- Two of these carry a chamber door. Each joins a fixed hinge pin to a second pin on the door, so the door can move in squarely by 1.1 mm as vacuum shuts its seal gap. 120 a year.
- Datum: fixed pin's axis at the link's half height; x toward the door's free edge, y toward the cabinet.
- Pins: 8 mm, upright, at x = 0 and 42.5. Each runs in two flanged bushes, 10 outside and 12 long, flange 0.95 thick.
- Knuckles on both pins leave 60 mm of height for link and flanges.
- Door face at y = 8. The link must limit the door's turn about the second pin to slightly more than the gap needs, adjustably.
- Fixed hinge block: flat face at y = 7.7 behind the link. The link must stop against it with the door open past 90 degrees.
- Worst load: 300 N on the open door's edge, 456 mm from the fixed pin.

Closing 1.1 mm over a 42.5 mm arm takes 1.5 degrees. Two M8 threads, 20 mm either side of the second pin, take set screws that bear on the door; with one set 0.7 mm back, the door can turn 1.7 degrees.

The corner by the fixed pin is the door stop. It is cut to a flat 7.7 mm from the pin, leaning 14 degrees, so it lands flat on the hinge block at 104 degrees. The other corner is rounded to 6 mm, which lets it swing past that face.

The flat acts only 3.6 mm from the pin: 300 x 456/3.6/2 = 19 kN on each link. Over 3.35 x 58 mm that is 97 MPa, about half of what 304 stands before it yields. Stainless also needs no coating, which the stop would wear through.

The link is milled from flat bar, 14 thick and 58 high. The bush seats are reamed right through, so both bushes of a pin are in line.

The part in FreeCAD (millimetres):

```python
"""Hinge link."""

import FreeCAD as App
import Part
from FreeCAD import Vector

X, Y, Z = Vector(1, 0, 0), Vector(0, 1, 0), Vector(0, 0, 1)
BOTH = (-1, 1)
HINGE_T = 14
HINGE_H = 120
KNUCKLE_H = 30
LINK_KNUCKLE_R = 6
LINK_TIP_R = 1
HINGE_BUSH_D = 10
THRUST_T = 1  # a bush's flange and 0.05 of play
LINK_H, LINK_SPAN = HINGE_H - 2 * (KNUCKLE_H + THRUST_T), 42.5
DOOR_BLOCK_W = 55
DOOR_BLOCK_SCREWS = (40, 15)
HEEL_LEAN = 14
HEEL_FLOOR = 7.7
HEEL_NORMAL = App.Rotation(Z, HEEL_LEAN).multVec(X)
HEEL_CUT = HINGE_T / 2 * (HEEL_NORMAL.x + HEEL_NORMAL.y) - HEEL_FLOOR
LINK_HEEL = [(-HINGE_T / 2, HEEL_CUT / HEEL_NORMAL.y - HINGE_T / 2), (HEEL_CUT / HEEL_NORMAL.x - HINGE_T / 2, -HINGE_T / 2)]


def drill(shape, d, depth, mouths, along=Z):
    return shape.cut([Part.makeCylinder(d / 2, depth, Vector(*p), along) for p in mouths])


def prism(points, height):
    """A polygon; a third number rounds that corner."""
    corners = [Vector(p[0], p[1], -height / 2) for p in points]
    solid = Part.Face(Part.makePolygon(corners + corners[:1])).extrude(Z * height)
    for u, v, *radius in points:
        if radius:
            middle = Vector(u, v, 0)
            edges = [e for e in solid.Edges if e.CenterOfMass.distanceToPoint(middle) < 1e-3]
            solid = solid.makeFillet(radius[0], edges)
    return solid


r, end = HINGE_T / 2, LINK_SPAN + DOOR_BLOCK_W / 2
link = prism([*LINK_HEEL, (end, -r, LINK_TIP_R), (end, r, LINK_TIP_R), (-r, r, LINK_KNUCKLE_R)], LINK_H)
link = drill(link, HINGE_BUSH_D, LINK_H, [(x, 0, -LINK_H / 2) for x in (0, LINK_SPAN)])
link = drill(link, 8, HINGE_T, [(LINK_SPAN + s * DOOR_BLOCK_SCREWS[0] / 2, -r, 0) for s in BOTH], Y)

result = link
Part.show(result)
```
